- Pulls the film-peeling arm of a tape feeder forward on each air stroke, up to four times a second.
- Datum: the piston's pivot at rest, a journal 4.95 mm across. It moves 10 forward and drops 1.5. Setting the feeder shifts its start by up to 1 mm.
- Peel arm's pin: 3.95 across, 139 behind and 9.5 below. The link draws it 10 forward along an arc that rises 0.5. A spring brings it back, but with the film taut the pin stays forward while the link returns.
- Guide pin: fixed, 3.95 across, 99.5 behind and 18.5 above. It keeps the link level.
- Room for the link's thickness: 1.8 at the piston's pivot, 2.1 at the guide pin.
- In the way: the air cylinder, from 41 to 90 behind and up to 12 above. The housing's ceiling is 25 above.
- Pull: about 4 N, an estimate.
- Indoors, ungreased. 3,000 a year.

A straight link would run through the cylinder. This one climbs from its eye to a run 14.5 to 22.5 above the datum, 2.5 clear of the cylinder, and comes down again behind it.

The detour costs little strength. At the guide slot the pull acts 28 off centre, and 4 x 28/13.7 gives 8 MPa. Sheet 1.5 thick is enough and leaves 0.3 of side play at the piston's pivot. Stainless 304 runs without plating or grease.

The peel arm's pin sits in a window, not a hole. The window's rear end pulls the pin forward. Its 16 mm length takes the 3.95 pin, the 10 mm it may stay forward by, and 2 to spare, so taut film stalls the arm without tearing. Its 5.3 height allows for the pin's arc and the link's rocking.

The guide slot is 4.2 high and leaves 1.5 free at each end of the stroke, more than the 1 mm of setting. The outline is laser-cut, and the 5 mm eye reamed.

The model, in FreeCAD:

```python
"""Peel link."""

import math

import FreeCAD as App
import Part
from FreeCAD import Vector

T = 1.5  # levers and links
PLAY = 0.2
PIN_D = 4
JOURNAL_D = 5
STROKE = 10
ROD_PIN = Vector(176, 34, 0)
PEEL_PIN = Vector(37, 24.5, 0)
LINK_GUIDE = Vector(76.5, 52.5, 0)


def outline(*corners):
    """A polygon with rounded corners; each corner is (x, y, radius)."""
    points, arcs = [Vector(cx, cy, 0) for cx, cy, _ in corners], []
    for k, (p, corner) in enumerate(zip(points, corners)):
        back, on = (points[k - 1] - p).normalize(), (points[(k + 1) % len(points)] - p).normalize()
        radius, half = corner[2], back.getAngle(on) / 2
        run = radius / math.tan(half)
        middle = p + (back + on).normalize() * (radius / math.sin(half) - radius)
        arcs.append((p + back * run, middle, p + on * run))
    edges = []
    for arc, following in zip(arcs, arcs[1:] + arcs[:1]):
        edges += [Part.Arc(*arc).toShape(), Part.LineSegment(arc[2], following[0]).toShape()]
    return Part.Face(Part.Wire(edges))


def oblong(x0, y0, x1, y1, radius):
    return outline((x0, y0, radius), (x1, y0, radius), (x1, y1, radius), (x0, y1, radius))


def slot(center, length, d):
    """A slot along x; length is between the centres of its ends."""
    h, r = length / 2, d / 2
    a, b = center + Vector(-h, -r, 0), center + Vector(h, -r, 0)
    c, e = center + Vector(h, r, 0), center + Vector(-h, r, 0)
    return Part.Face(Part.Wire([
        Part.LineSegment(a, b).toShape(),
        Part.Arc(b, center + Vector(h + r, 0, 0), c).toShape(),
        Part.LineSegment(c, e).toShape(),
        Part.Arc(e, center + Vector(-h - r, 0, 0), a).toShape(),
    ]))


x, y, _ = PEEL_PIN - ROD_PIN
up = Vector(0, 0, T)
link = outline((4.5, -4.5, 4), (4.5, 4.5, 4), (-11, 4.5, 3), (-16, 22.5, 5), (-120, 22.5, 7), (-120, y + 5, 3), (x - 4.5, y + 5, 3), (x - 4.5, y - 4.3, 3),
               (-113, y - 4.3, 7), (-113, 14.5, 3), (-22, 14.5, 3), (-17, -4.5, 6)).extrude(up)
link = link.cut(oblong(x - PIN_D / 2, y - 2.5, x + STROKE + PIN_D, y + 2.8, 1).extrude(up))  # lets the arm stall on taut film
guide = LINK_GUIDE - ROD_PIN - Vector(STROKE / 2, 0, 0)
link = link.cut(slot(guide, STROKE + 3, PIN_D + PLAY).extrude(up))  # its ends stay free at any pick position
link = link.cut(Part.makeCylinder(JOURNAL_D / 2, T))

result = link
Part.show(result)
```
